This frame stands across the drone's fuselage, at the wing's front bolts, and ties wing, floor and tray to the hull. Heights are from the ground, x from the centre plane.

The foam hull is 155 mm wide inside, with its floor at z = 6; its section is a superellipse of power 2.3 below mid-height, at z = 100, and 6.9 above. A foam ledge has its underside at 184 outside x = ±50; between these the wing's underside lies at 190.

Two seat plates, 12 × 3 mm, enter at x = ±37 with their undersides at 179. In the hardest pull-up each lifts with 72 N. An 80 mm wide floor lies at 30 and a 54 mm tray at 118, both 3 mm thick with a 14.3 × 3.3 mm slot on the centre line. The battery, 76 mm wide, reaches into the frame between z = 35 and 97. Two snap-in wing sockets need 14.3 × 7.3 mm at x = 14 and 20.3 × 7.3 mm at x = −14, at z = 177. Yearly need: 3,000.

The wing's pull is the load that sizes this piece. I laser-cut it from 3 mm plywood, as a 6.7 mm ring that follows the hull with cross-beams where something rests.

The top beam runs from z = 173 to about 190 between the ledges, and is 10.9 mm deep under them. There the moment is 72 N × 20 mm = 1,440 N mm on a section modulus of 59 mm³, about 24 MPa. Slots in the beam hold the seat plates with 0.3 mm of play, so the lift bears on wood above each plate.

Between the seat plates the beam reaches down to 168, because the two sockets' windows would otherwise leave only 0.35 mm of wood under them.

A 7 mm beam under the tray and a deep foot under the floor carry their weight, and a 14 mm tab on each enters the slot above it. The opening between them is wide enough for the battery's end.

CAD program (CadQuery, mm):

```python
"""Front former, seen from ahead: x runs toward the left wing, y is the height that the brief calls z, and the rear face lies at z = 0.
In the hull's functions y is the station aft of the nose, and z the height."""

import math
import cadquery as cq

PLY = 3
GLUE = 0.1  # bond line
SLOT_PLAY = 0.3  # laser-cut tab in its slot
FUSELAGE = [(64, 64, 7, 135, 2, 2), (110, 75, 3, 152, 2.2, 2.8), (170, 80, 2, 164, 2.3, 3.2), (250, 81, 2, 177, 2.3, 3.9), (320, 82, 2, 190, 2.3, 4.5), (390, 82, 2, 198, 2.3, 7),
            (560, 81, 4, 198, 2.3, 5), (690, 77, 18, 193, 2.3, 4.2), (800, 70, 42, 187, 2.4, 3.6), (900, 62, 66, 188, 2.5, 2.6), (980, 51, 82, 191, 2.7, 2.4), (1045, 35, 93, 189, 3, 2.3)]
WALL = 4.25
SADDLE_HALF = 50
LEDGE = 6  # under the hatches and the wing
WING_Z = 190
BOLT_X = 37
BUSH_LENGTH = 29
BUSH_TOP = 21
FLOOR_Z = 30
FLOOR_HALF = 40
FORMER_YS, FORMER_RING, FORMER_BEAM, TAB_WIDTH = (420, 567, 871), 7, 7, 14
TRAY_Z = 118
SEAT_Z, SEAT_WIDTH = WING_Z + BUSH_TOP - BUSH_LENGTH - PLY, 12
WING_SOCKETS = {1: 10, -1: 16}
WING_SOCKET = (7, 17)
WING_SOCKET_AT = (14, 177)
EAR = (1.2, 0.8)


def between(rows, at):
    """The row at that station, on curves that pass through the given rows and never overshoot them."""
    steps = [b[0] - a[0] for a, b in zip(rows, rows[1:])]
    rates = [[(v - u) / h for u, v in zip(a, b)] for a, b, h in zip(rows, rows[1:], steps)]
    slopes = [rates[0], *([2 * p * q / (p + q) if p * q > 0 else 0 for p, q in zip(a, b)] for a, b in zip(rates, rates[1:])), rates[-1]]
    k = min(max(sum(r[0] <= at for r in rows) - 1, 0), len(steps) - 1)
    h, t = steps[k], (at - rows[k][0]) / steps[k]
    return [(1 + 2 * t) * (1 - t) ** 2 * a + t * (1 - t) ** 2 * h * p + t * t * (3 - 2 * t) * b + t * t * (t - 1) * h * q for a, b, p, q in zip(rows[k], rows[k + 1], slopes[k], slopes[k + 1])]


def panel(xs, ys, radius=0):
    """A rectangular plate between those limits, one ply thick."""
    plate = cq.Workplane("XY").center(sum(xs) / 2, sum(ys) / 2).rect(abs(xs[1] - xs[0]), abs(ys[1] - ys[0])).extrude(PLY)
    return plate.edges("|Z").fillet(radius) if radius else plate


def grown(limits, by):
    return limits[0] - by, limits[1] + by


def about(centre, size):
    return centre - size / 2, centre + size / 2


def hull_points(y, inset=0.0):
    """The left half of the outline at y, from belly to back, as (x, z)."""
    _, half, belly, back, below, above = between(FUSELAGE, y)
    high, points = (back - belly) / 2, []
    for k in range(17):
        turn = math.pi * (k / 16 - 0.5)
        n, across, up = below if turn < 0 else above, abs(math.cos(turn)), math.sin(turn)
        r = (across ** n + abs(up) ** n) ** (-1 / n)
        normal = cq.Vector(across ** (n - 1) / half, math.copysign(abs(up) ** (n - 1), up) / high).normalized()
        points.append((half * r * across - inset * normal.x, belly + high + high * r * up - inset * normal.y))
    return points


def hull_plate(y, inset):
    """The whole outline at y as a plate bounded by arcs, for the laser."""
    points = hull_points(y, inset)
    points += [(-x, z) for x, z in points[-2::-1]]
    outline = cq.Workplane("XY").moveTo(*points[0])
    for k in range(0, len(points) - 1, 2):
        outline = outline.threePointArc(points[k + 1], points[k + 2])
    return outline.close().extrude(PLY)


def former_opening(y, zs, half=100):
    return hull_plate(y, WALL + FORMER_RING).intersect(panel((-half, half), zs))


y = FORMER_YS[0]

top = SEAT_Z - FORMER_BEAM + 1
result = (
    hull_plate(y + PLY / 2, WALL + 3 * GLUE)
    .cut(panel((-100, 100), (WING_Z - LEDGE - GLUE, 230)))
    .union(panel(about(0, 2 * (SADDLE_HALF - GLUE)), (top, WING_Z - 2 * GLUE)))
    .cut(former_opening(y, (FLOOR_Z + 8, TRAY_Z - FORMER_BEAM)))
    .cut(panel(about(0, 2 * FLOOR_HALF + 1), (FLOOR_Z, FLOOR_Z + 20)))
    .cut(former_opening(y, (TRAY_Z, top)))
)
for z in (FLOOR_Z, TRAY_Z):
    result = result.union(panel(about(0, TAB_WIDTH), (z - 1, z + PLY)))
for x in (BOLT_X, -BOLT_X):
    result = result.cut(panel(about(x, SEAT_WIDTH + SLOT_PLAY), grown((SEAT_Z, SEAT_Z + PLY), SLOT_PLAY / 2)))
result = result.cut(cq.Workplane("XY").center(0, FLOOR_Z - 9).slot2D(34, 7).extrude(PLY))

x, z = WING_SOCKET_AT
result = result.union(panel(about(0, 2 * (BOLT_X - 5)), (z - 9, top + 2), 2))
for side, width in WING_SOCKETS.items():
    result = result.cut(panel(about(side * x, width + 2 * sum(EAR) + SLOT_PLAY), about(z, WING_SOCKET[0] + SLOT_PLAY)))
```
